This gear links the first reduction of a robot vacuum's brush drive to the gear on the brush, and it runs on a fixed 2 mm steel pin at about 410 rpm. The bosses at the pin's ends are 5.9 mm apart. The driving pinion, in PA6, has 12 teeth of module 0.6 at 16.8 mm, and the driven gear, also PA6, has 20 teeth at 19.2 mm. Both are shifted +0.3 and cover the height from 0 to 4.7 mm above the lower boss. A disc on the driving pinion reaches under this gear and ends 0.8 mm below that boss's face. A jammed brush loads each mesh with 17 N before the drive cuts out. One is fitted per machine, 50,000 a year.

Each tooth is bent one way by the driver and the other way by the driven gear, turn after turn. Acetal stands that well, runs on steel with little wear and pairs well with the PA6 on both sides. The gear is injection moulded, gated at three points on the floor of the recess beside its hub. The hub's ends have only 5.9 − 5.5 = 0.4 mm of play between the bosses, so a gate's stub there would rub.

It has 44 teeth of module 0.6, shifted −0.3 to match both mates at their plain centre distances. The teeth are 3.5 mm wide and start 0.2 mm above the boss, which leaves 1 mm over the disc below.

A rim 27 mm across would wobble on so short a bore, so a 5 mm hub carries the bore on to 5.5 mm. If both tooth forces pull the same way, the pin sees about 35 N, or 35 / (2 × 5.5) = 3.2 MPa. A recess 1.2 mm deep between hub and rim keeps the thickness even.

CAD program (CadQuery, mm):

```python
"""Idler, about z. The face of the lower boss lies at z = 7.3."""

from math import acos, cos, degrees, pi, radians, sin, tan
import cadquery as cq

RIB_DRAFT = 0.6
IDLER = (0.6, 44, -0.3)
BACKLASH = 0.05
GEAR_PIN = 2
SECOND_Z = (7.5, 11, 19)


def polar(radius, angle):
    return radius * cos(radians(angle)), radius * sin(radians(angle))


def teeth(plane, module, count, shift):
    """An involute gear of 20 degrees, with a tooth on +x."""
    pitch, press = module * count / 2, radians(20)
    base, tip, root = pitch * cos(press), pitch + module * (0.95 + shift), pitch - module * (1.25 - shift)
    half = (pi / 2 + 2 * shift * tan(press) - BACKLASH / module) / count + tan(press) - press
    radii = [base, (2 * base + tip) / 3, tip]
    flank = [(r, degrees(half - tan(acos(base / r)) + acos(base / r))) for r in radii]
    foot = flank[0][1]
    outline = plane.moveTo(*polar(base, -foot))
    for k in range(count):
        at, ahead = 360 * k / count, 360 * (k + 1) / count
        rise, fall = [polar(r, at - a) for r, a in flank], [polar(r, at + a) for r, a in reversed(flank)]
        outline = (
            outline.threePointArc(rise[1], rise[2])
            .lineTo(*fall[0])
            .threePointArc(fall[1], fall[2])
            .lineTo(*polar(root, at + foot))
            .lineTo(*polar(root, ahead - foot))
        )
        if k < count - 1:
            outline = outline.lineTo(*polar(base, ahead - foot))
    return outline.close()


def tip_radius(gear):
    module, count, shift = gear
    return module * (count / 2 + 1 + shift)


low, high, _ = SECOND_Z
bottom = cq.Workplane("XY", origin=(0, 0, low))

gear = teeth(bottom, *IDLER).extrude(high - low)
recess = (
    cq.Workplane("XY", origin=(0, 0, low))
    .circle(tip_radius(IDLER) - 3)
    .circle(2.8)
    .extrude(1.2)
)
post = cq.Workplane("XY", origin=(0, 0, high)).circle(5 / 2).extrude(2, taper=RIB_DRAFT)

# A hole for the pin, with a lead-in at its mouth
r, lead = (GEAR_PIN + 0.12) / 2, 0.2
seat = (
    cq.Workplane("XZ")
    .polyline([(0, low), (r + lead, low), (r, low + lead), (r, high + 2), (0, high + 2)])
    .close()
    .revolve(360, (0, 0, 0), (0, 1, 0))
)

result = gear.cut(recess).union(post).cut(seat)
```
